The far end of a covered slide is open where rails and a bearing run through its end block. Something must close it, yet still let an oiler reach the guides.
- Heights from the machine bed, widths from the centre line.
- End block: 62 mm wide up to 39 mm, 52 mm wide above that, top arched. Side strips 3 mm thick end flush with it.
- The cover, with its arch underside at 54 mm on the centre line, slides off lengthwise over this part. Its flanges rest on the block, undersides at 49 mm, and its turned-down edges are 52.6 mm apart inside.
- M3 threads in the block at ±27 mm, height 15.5 mm, and ±13 mm, height 45 mm.
- Oil holes of the runner blocks at ±11.5 mm, height 13.5 mm, reached by a needle under 2.5 mm thick.
- The screw's tip ends 0.5 mm behind the block's face.
- Only handling loads; must not touch the bed. Yearly need: 600.

A flat piece does this job, so it is cut by laser from 2 mm 5052-H32 sheet, tumbled and anodised black. With the screw's tip 0.5 mm behind the face, no pocket is needed.

The outline follows the end block but is 68 mm wide below 39 mm, so it also covers the 3 mm thickness of the side strips. The top edge, flats and arch together, stands 0.5 mm lower than the block's. Level with the block, the flats would stand at 49 mm, as the undersides of the cover's flanges do: there would be no gap, and the 0.2 mm of play at the screws could put the plate in the cover's way. At 48.5 mm the flats have a gap of 0.5 mm, and 0.3 mm is left when the plate sits as high as its screws allow. The crown of the arch stands at 53 mm, 1 mm under the cover. The lower edge is 0.5 mm above the bed.

Four 3.4 mm holes take the M3 screws. Two 2.5 mm holes in line with the runner blocks' oil holes guide the needle, and are small enough to stay open without plugs. Both hole sizes exceed the sheet's thickness, which suits the laser.

The model, in CadQuery:

```python
"""End plate, drawn lying flat: x is the width from the centre line, y the height from the machine bed, z the thickness, with the outer face at z = 2.

Where names and comments below say y, z for a point of the outline or a hole, they mean its width and height.
"""

import math
import cadquery as cq

THREADS = {2.5: (0.45, 2.05, 2.9, 5), 3: (0.5, 2.5, 3.4, 6), 4: (0.7, 3.3, 4.5, 7.5)}
BASE_W = 62
BASE_H = 39
SEAT_Z = 5.5
RAIL_GAUGE = 23
RUNNER_OIL_Z = 8
COVER_Z = 51
COVER_T, FLANGE_T = 1.5, 2  # arch and flanges
ARCH_W, ARCH_RISE = 38, 4.5
ARCH_R = (ARCH_W**2 / 4 + ARCH_RISE**2) / (2 * ARCH_RISE)
ARCH_Z = COVER_Z + ARCH_RISE - ARCH_R  # centre of the arch
HEAD_W, HEAD_GAP, HEAD_BLEND = 52, 1, 8  # the part under the cover; gap to the arch
FLANGE_GAP = 0.5  # gap to the cover's flanges, which slide over the plate
HEAD_Z = COVER_Z - FLANGE_T - FLANGE_GAP
END_LIFT = 0.5  # the end supports stay clear of the machine, so that the base alone bears on it
END_PLATE_T, END_PLATE_CORNER = 2, 0.5
END_PLATE_SCREWS_AT = (27, 15.5), (13, 45)  # y, z of the lower and the upper pair
NEEDLE_D = 2.5  # holes in the end plate, through which a needle oils the runner blocks
STRIP_T = 3
SIDES = (-1, 1)


def row(count, pitch, middle=0):
    return [middle + (i - (count - 1) / 2) * pitch for i in range(count)]


RAIL_YS = row(2, RAIL_GAUGE)
END_PLATE_SCREWS = [(s * y, z) for s in SIDES for y, z in END_PLATE_SCREWS_AT]
NEEDLE_HOLES = [(y, SEAT_Z + RUNNER_OIL_Z) for y in RAIL_YS]


def arch(offset, z):
    """Three points (y, z) of an arc that runs at an offset from the cover's arch, down to the height z."""
    half = math.sqrt((ARCH_R + offset) ** 2 - (z - ARCH_Z) ** 2)
    return (half, z), (0, ARCH_Z + ARCH_R + offset), (-half, z)


def near(a, b):
    return abs(a - b) < 1e-3


def end_section(thickness, width=BASE_W, head=HEAD_W):
    """An end support: shoulders level with the base, and a head that stays clear of the cover."""
    crown = arch(-COVER_T - HEAD_GAP, HEAD_Z)
    shoulders = cq.Workplane("XY", origin=(0, END_LIFT, 0)).box(
        width, BASE_H - END_LIFT, thickness, centered=(True, False, False)
    )
    return (
        cq.Workplane("XY")
        .moveTo(*crown[0])
        .threePointArc(crown[1], crown[2])
        .lineTo(-head / 2, HEAD_Z)
        .lineTo(-head / 2, END_LIFT)
        .lineTo(head / 2, END_LIFT)
        .lineTo(head / 2, HEAD_Z)
        .close()
        .extrude(thickness)
        .edges("|Z")
        .filter(lambda e: near(abs(e.Center().x), crown[0][0]))
        .fillet(HEAD_BLEND)
        .union(shoulders)
    )


plate = (
    end_section(END_PLATE_T, BASE_W + 2 * STRIP_T)
    .edges("|Z")
    .filter(lambda e: abs(e.Center().x) > BASE_W / 2)
    .fillet(END_PLATE_CORNER)
)

result = (
    plate.faces(">Z")
    .workplane(origin=(0, 0, 0))
    .pushPoints(END_PLATE_SCREWS)
    .hole(THREADS[3][2])
    .faces(">Z")
    .workplane(origin=(0, 0, 0))
    .pushPoints(NEEDLE_HOLES)
    .hole(NEEDLE_D)
)
```
